- Door of the battery bay on a soccer robot, and the robot's face. It also screens the boards above the battery.
- Datum: the bay's floor, at the robot's middle. The battery's opening rises 25 mm from it. The pack weighs 205 g and leans on the door with foam behind it.
- The frame has M3 threads 28 mm above the datum, 46 mm either side of the middle.
- The robot's round outline allows 101 mm of width here; a lid closes the space 71 mm up.
- The team wants a pale face with two dark eyes, made of 1 mm sheet and not standing proud. Its outline is free, up to 90 x 50 mm.
- Opened at every half-time with a screwdriver; knocked by balls and other robots.
- 16 a year.

At half-time speed counts, so two screws hold the whole plate. It is 3 mm ABS, which is light and takes knocks without cracking. For 16 a year it is milled from sheet, outline and face in one clamping.

The plate is 100 x 66 mm, just inside the robot's outline and 5 mm under the lid, so it covers the battery's full height and most of the boards. The lower corners are cut off by 6 mm. The screw holes are 3.4 mm.

The face lies in a pocket 1.2 mm deep. The 1 mm sheet with its glue then ends at or below the surface, where a ball cannot catch its edge, and 1.8 mm of plate remains behind it. The pocket is about 86 mm wide and 49 mm high. Two round islands, 10.5 mm across and 52 mm apart, are left standing in it: the dark plate itself makes the eyes, with no extra pieces.

CAD program (build123d, mm):

```python
"""Front plate. Origin in the middle of its lower edge, on the back, level with the bay's floor; y points up and z to the front.

The heights in the constants are measured from the playing field, 70.5 below the bay's floor.
"""

from build123d import *

CLEAR = {2: 2.2, 2.5: 2.7, 3: 3.4}  # clearance holes by thread
PLATE_W, PLATE_Z, PLATE_H, PLATE_T, PLATE_CORNER = 100, 70.5, 66, 3, 6
PLATE_SCREW_AT = (46, 98.5)
FACE_DEPTH = 1.2
EYE_AT = (26, 109.5)
EYE_D = 10.5
FACE_HALF = ((15, 73, 1.6), (15, 96.8, 2), (44, 96.8, 4), (38.6, 118.5, 4), (28, 121, 12), (9, 122, 2))  # x, z, corner radius
FACE_NOTCH = 118.8


def about(origin, points):
    return [(p[0] - origin[0], p[1] - origin[1], *p[2:]) for p in points]


def mirrored(half):
    """A whole outline from its right half."""
    return [*half, *((-p[0], *p[1:]) for p in reversed(half))]


PLATE_SCREWS = mirrored([PLATE_SCREW_AT])


def outline(points):
    """A polygon through (x, y) points; a third number rounds that corner."""
    clockwise = sum(a[0] * b[1] - b[0] * a[1] for a, b in zip(points, [*points[1:], points[0]])) < 0
    with BuildSketch() as sketch:
        with BuildLine():
            Polyline(*[p[:2] for p in (points[::-1] if clockwise else points)], close=True)
        make_face()
        for p in points:
            if len(p) > 2:
                fillet(sketch.vertices().sort_by_distance((*p[:2], 0))[0], p[2])
    return sketch.sketch


def face_shape(play=0):
    """The face, with a hole for each eye; y is measured from the front plate's lower edge."""
    half = about((0, PLATE_Z), FACE_HALF)
    with BuildSketch() as sketch:
        add(outline([*half, (0, FACE_NOTCH - PLATE_Z, 9), *mirrored(half)[len(half):]]))
        if play:
            offset(amount=-play)
        with Locations(*about((0, PLATE_Z), mirrored([EYE_AT]))):
            Circle(EYE_D / 2 + play, mode=Mode.SUBTRACT)
    return sketch.sketch


half = PLATE_W / 2
with BuildPart() as plate:
    extrude(outline(mirrored([(half - PLATE_CORNER, 0), (half, PLATE_CORNER), (half, PLATE_H, 0.5)])), PLATE_T, dir=(0, 0, 1))
    with BuildSketch(Plane.XY.offset(PLATE_T)):
        add(face_shape())
    extrude(amount=-FACE_DEPTH, mode=Mode.SUBTRACT)
    with Locations(*about((0, PLATE_Z), PLATE_SCREWS)):
        Hole(CLEAR[3] / 2)

result = plate.part
```
